A round microfibre cloth, 4.5 mm thick, has to be carried on the turning wheel of a window cleaning robot and come off by hand for washing. Measured from the glass on the wheel's axis, the wheel offers a cup of 100 mm outside diameter that ends at z 6.5, a skirt of 55.4 mm inner radius with six windows 8 mm wide whose sills are at z 15, and midway between them six pointed dogs 1.6 mm wide, with tips at z 8.5; the cloth wraps round to a hem at z 10.5 to 15 that closes in to 115 mm, and leaves 138 mm inside. The part presses the cloth to the pane with 30 N, must let no air past, and passes on 1.3 N m, 1.8 at peak; we need 60,000 a year.

Sealing comes first, so the flange that presses on the cloth is a closed ring from 47 to 69 mm radius, about 2 mm thick, with no hole under the hooks. That makes the mould form the barbs with six small slides. ABS suits moulding and the repeated bending of the snaps.

Six hooks, 7 mm wide and 1.2 mm thick near their tips, catch the sills by about 0.5 mm. Bending them that far strains the root by some 1.5 %. A sharp corner at the flange could double that strain locally and crack the ABS after repeated washing, so the root of each hook's outer face, which is stretched as the hook bends inward, has a radius of 0.8 mm, about half the root's thickness. Their 45° ramps let go under a pull.

The hooks carry no torque. Six notches in the collar take the dogs with 0.2 mm a side, and widen upward into funnels that accept the ring from 7.5° out of line. Twelve ribs 0.8 mm high underneath and twelve teeth on the rim grip the cloth. Twelve more ribs on top spread its hem.

The model, in FreeCAD:

```python
"""Cloth ring."""

import math
import FreeCAD as App
import Part
from FreeCAD import Vector

THIN = 1.5
DRAFT = 0.7
CLOTH_H = 15
CLOTH_T = 4.5
RING_IN, RING_OUT, RING_TOP, RING_EDGE_Z, COLLAR_TOP, RING_RIBS = 47, 69, 6.5, 6.2, 15.5, 12
GRIP_RIB = 0.8
TOOTH_R = 70.5
DOG_W = 1.6
NOTCH_PLAY = 0.2
FUNNEL_Z = 11.3
FUNNEL_SLOPE = 35
HOOKS, HOOK_W, HOOK_T, HOOK_R, BARB, HOOK_TOP = 6, 7, 1.2, 55.1, 0.8, 17.8
HOOK_FILLET = 0.8
SILL_Z = 15
CUP_R = 50
HUB_Z = 8.5


def around(shape, count, start=0):
    return [shape.rotated(Vector(0, 0, 0), Vector(0, 0, 1), start + 360 * k / count) for k in range(count)]


def polygon_face(points):
    return Part.Face(Part.makePolygon(points + points[:1]))


def rib(x, y, root, tip, long, thick, draft=DRAFT):
    """A drafted bar along z, long x thick at its tip."""
    more = 2 * abs(tip - root) * math.tan(math.radians(draft))
    ends = []
    for z, m in ((root, more), (tip, 0)):
        a, b = (long + m) / 2, (thick + m) / 2
        corners = [Vector(x - a, y - b, z), Vector(x + a, y - b, z), Vector(x + a, y + b, z), Vector(x - a, y + b, z)]
        ends.append(Part.makePolygon(corners + corners[:1]))
    return Part.makeLoft(ends, True, True)


def prism(half, start, end):
    """A bar along x, with the section that half (y, z) and its mirror image give."""
    points = half + [(-y, z) for y, z in reversed(half)]
    return polygon_face([Vector(start, y, z) for y, z in points]).extrude(Vector(end - start, 0, 0))


def section(points):
    """A face in the XZ plane through (x, z) or (x, z, corner radius)."""
    places = [Vector(p[0], 0, p[1]) for p in points]
    corners = []  # the points where each corner starts and ends, with its arc's middle between them
    for i, p in enumerate(points):
        corner = places[i]
        if len(p) == 2:
            corners.append([corner])
            continue
        radius = p[2]
        back = (places[i - 1] - corner).normalize()
        ahead = (places[(i + 1) % len(places)] - corner).normalize()
        half_angle = back.getAngle(ahead) / 2
        setback = radius / math.tan(half_angle)
        middle = corner + (back + ahead).normalize() * (radius / math.sin(half_angle) - radius)
        corners.append([corner + back * setback, middle, corner + ahead * setback])
    edges = []
    for i, corner in enumerate(corners):
        edges.append(Part.LineSegment(corners[i - 1][-1], corner[0]).toShape())
        if len(corner) == 3:
            edges.append(Part.Arc(*corner).toShape())
    return Part.Face(Part.Wire(edges))


def turned(points):
    return section(points).revolve(Vector(0, 0, 0), Vector(0, 0, 1), 360)


def make_ring():
    """Its flange presses the cloth to the pane and is the seal there, so it has no hole. The barbs' ramps let go under a hand's pull."""
    collar, hem = CUP_R + 0.25, CLOTH_H - CLOTH_T
    foot, toe = RING_TOP - 0.1, HOOK_R + HOOK_FILLET + 0.2  # the hook's foot ends just under the flange's sloping top
    profile = section([
        (HOOK_R - HOOK_T - 0.5, RING_TOP - 1), (toe, RING_TOP - 1), (toe, foot),
        (HOOK_R, foot, HOOK_FILLET),  # bending inward stretches this root
        (HOOK_R, SILL_Z - 0.2), (HOOK_R + BARB, SILL_Z + BARB - 0.2),
        (HOOK_R + BARB - 0.05, SILL_Z + BARB + 0.1), (HOOK_R - 0.2, HOOK_TOP), (HOOK_R - HOOK_T, HOOK_TOP)])
    hook = profile.translated(Vector(0, -HOOK_W, 0)).extrude(Vector(0, 2 * HOOK_W, 0))
    hook = hook.common(rib(HOOK_R, 0, RING_TOP - 1, HOOK_TOP, 9, HOOK_W - 0.3))

    ring = turned([
        (RING_IN, CLOTH_T), (RING_OUT, CLOTH_T, 1.2), (RING_OUT, RING_EDGE_Z), (collar + THIN, RING_TOP),
        (collar + THIN - 0.12, COLLAR_TOP), (collar + 0.45, COLLAR_TOP),
        (collar + 0.12, COLLAR_TOP - 0.6), (collar, RING_TOP), (RING_IN, RING_TOP)])
    ring = ring.rotated(Vector(0, 0, 0), Vector(0, 0, 1), 30)  # puts the seam in a notch
    parts = around(rib((collar + RING_OUT) / 2 - 0.8, 0, RING_TOP - 0.5, hem, RING_OUT - collar - 3.6, 1.1), RING_RIBS, 15)  # spread the cloth's hem
    parts += around(rib((RING_IN + RING_OUT) / 2, 0, CLOTH_T + 0.5, CLOTH_T - GRIP_RIB, RING_OUT - RING_IN - 3, 1, draft=3), RING_RIBS, 15)  # suction presses these into the cloth
    # teeth hook in its knitted backing
    root = 2.4 / 2
    tip = root - (TOOTH_R - RING_OUT + 1) / math.tan(math.radians(68))
    tooth = polygon_face([
        Vector(RING_OUT - 1, -root, RING_EDGE_Z), Vector(TOOTH_R, -tip, RING_EDGE_Z),
        Vector(TOOTH_R, tip, RING_EDGE_Z), Vector(RING_OUT - 1, root, RING_EDGE_Z)]).extrude(Vector(0, 0, -1.2))
    parts += around(tooth, RING_RIBS, 15)
    parts += around(hook, HOOKS)
    ring = ring.multiFuse(parts).removeSplitter()

    half, above = DOG_W / 2 + NOTCH_PLAY, COLLAR_TOP + 0.5
    notch = [(half, HUB_Z - 0.5), (half + 0.05, FUNNEL_Z), (half + (above - FUNNEL_Z) / math.tan(math.radians(FUNNEL_SLOPE)), above)]
    # funnels turn the ring into line, from 7.5 degrees aside, before its hooks catch
    return ring.cut(around(prism(notch, RING_IN, collar + THIN + 0.5), HOOKS, 30)).removeSplitter()


result = make_ring()
Part.show(result)
```
